An angle sensor reads a 6 x 2.5 mm magnet, magnetised across its diameter, that has to spin with a steel motor shaft at 3000 rpm. The shaft ends in a stub of 7.96 mm diameter and 6 mm length; from the stub's shoulder the sensor's face is at 12.8 mm, and it wants a gap of 0.5 to 1.5 mm. For service, a brake disc with a 14.1 mm square hole must come off over the holder without disturbing the magnet's angle. Only the magnet's own weight loads it, and 800 are needed yearly.

A steel holder would draw the magnet's field away from the sensor, so this one is brass, turned from bar.

It is 11.8 mm long, which puts the magnet's face 1 mm from the sensor, in the middle of the allowed gap. The 8 mm bore is 6.6 mm deep on a 6 mm stub. The holder therefore stops on the shoulder and not on the stub's end, and its length alone sets the gap.

At the other end a pocket 6.1 mm across and 2.5 mm deep takes the magnet flush. Between the two bores a 4 mm hole lets air out from behind the magnet as it is glued in, and the magnet stays 3.3 mm from the steel.

Adhesive in both fits is enough for so light a load. The outside is 12 mm, so the brake disc's square hole passes over it and the magnet stays where it was set.

CAD program (build123d, mm):

```python
"""Magnet holder."""

from build123d import *

BRAKE_AT = 82.5
BRAKE_L = 21
BRAKE_HUB_AT, BRAKE_HUB = BRAKE_AT + 1, (10, 18, 12)  # bore, across corners, length
HOLDER_AT, HOLDER_D, HOLDER_BORE, HOLDER_GRIP = BRAKE_HUB_AT + BRAKE_HUB[2], 12, 8, 6
MAGNET_D, MAGNET_H = 6, 2.5
STANDOFF_L = 6
BOARD_AT = BRAKE_AT + BRAKE_L + STANDOFF_L
SENSOR_H, SENSOR_GAP = 1.2, 1
HOLDER_L = BOARD_AT - SENSOR_H - SENSOR_GAP - HOLDER_AT


def section(corners, datum=0):
    """The (radius, z) outline of a turned piece from its corners: (diameter, station) or (diameter, station, chamfer)."""
    points = [Vector(c[0] / 2, c[1] - datum) for c in corners]
    outline = []
    for k, (corner, here) in enumerate(zip(corners, points)):
        near = (points[k - 1], points[(k + 1) % len(points)])
        outline += [here + (p - here).normalized() * corner[2] for p in near] if len(corner) > 2 else [here]
    return [(round(p.X, 4), round(p.Y, 4)) for p in outline]


def upright(outline):
    with BuildSketch(Plane.XZ) as sketch:
        Polygon(*outline, align=None)
    return sketch.sketch


HOLDER_DEPTH, HOLDER_VENT_D = HOLDER_GRIP + 0.6, MAGNET_D - 2
HOLDER_SECTION = section([
    (HOLDER_BORE, 0, 0.4), (HOLDER_D, 0, 0.3), (HOLDER_D, HOLDER_L, 0.3), (MAGNET_D + 0.1, HOLDER_L), (MAGNET_D + 0.1, HOLDER_L - MAGNET_H),
    (HOLDER_VENT_D, HOLDER_L - MAGNET_H), (HOLDER_VENT_D, HOLDER_DEPTH), (HOLDER_BORE, HOLDER_DEPTH)])

with BuildPart() as holder:
    revolve(upright(HOLDER_SECTION), Axis.Z)

result = holder.part
```
